The grower stops a paddy robot with this part, standing in mud, in wet gloves, often without looking closely.

- It works a latching push switch set in an upright wall. Datum: the floor of a 7 deep recess in that wall, on the switch's axis.
- The recess is an upright oval, 41 × 79.
- The switch's plunger is 8 in diameter, reaches 11.3 above the floor and moves in by 2. Its fixed collar stands 2 above the floor.
- The switch needs 5 N. A push anywhere on the part, even at its very end, may take 15 N at most.
- Two guide holes for 4 mm pins run into the wall, 23 above and below the axis. They guide a pin over 42 mm, and their mouths stand 2.5 above the floor.
- Silt must wash out and not jam it. It must pull off to change the switch.
- Needed: 50 a year.

A gloved hand needs a large target, so the button nearly fills the recess: an oval of 38 × 76. The 1.5 mm gap all round lets silt out. Its rim stands 2 mm proud of the wall and its crown 6 mm, so at the end of the stroke the crown still stands 4 mm out.

A push at the end tries to tilt it. Two 4 mm pins are bonded into holes 5.5 deep, 23 mm above and below the middle, and slide in the wall. With friction of 0.3, an end push takes 5 / (1 − 0.6 × 38/42) = 11 N, to be tested.

The plunger enters a socket 9 in diameter and 6.5 deep. The 0.5 mm round it takes soft silicone, so the pins alone guide the button and it still pulls off. Its back lies 4.8 above the recess floor, which leaves 0.8 mm over the switch's collar after the 2 mm stroke, and 0.3 mm over the guides' mouths, so these take a hard slap.

At 50 a year, the domed shape is printed in PA12, in orange to be seen.

CAD program (CadQuery, mm):

```python
"""Stop button. z counts outward from its back, which at rest lies 4.8 above the recess floor; y points up."""

import cadquery as cq

BOND = 0.2  # the pins' holes take half of this, a glue line of 0.1 on the diameter
BUTTON_W = 38
BUTTON_H = 76
BUTTON_RIM = 2
BUTTON_CROWN = 4
BUTTON_TRAVEL = 2
BUTTON_CLEAR = 0.8
BUTTON_SOCKET = 6.5
GUIDE_D = 4
GUIDE_Z = 23
GUIDE_HOLD = 5.5
WELL_DEPTH = 7
SWITCH_FLANGE_T = 2
PLUNGER_D = 8
BUTTON_AT = SWITCH_FLANGE_T + BUTTON_TRAVEL + BUTTON_CLEAR
BUTTON_BACK = WELL_DEPTH - BUTTON_AT

button = cq.Workplane("XY").ellipse(BUTTON_W / 2, BUTTON_H / 2).extrude(BUTTON_BACK + BUTTON_RIM)

sections = [
    cq.Workplane("XY", origin=(0, 0, BUTTON_BACK + BUTTON_RIM + rise * BUTTON_CROWN))
    .ellipse(share * BUTTON_W / 2, share * BUTTON_H / 2)
    .val()
    for rise, share in ((0, 1), (0.5, 0.8), (0.85, 0.5), (1, 0.2))
]
crown = cq.Workplane(obj=cq.Solid.makeLoft(sections))

socket = cq.Workplane("XY").circle(PLUNGER_D / 2 + 0.5).extrude(BUTTON_SOCKET)
guides = (
    cq.Workplane("XY")
    .pushPoints([(0, -GUIDE_Z), (0, GUIDE_Z)])
    .circle((GUIDE_D + BOND / 2) / 2)
    .extrude(GUIDE_HOLD)
)

result = button.union(crown).cut(socket).cut(guides)
```
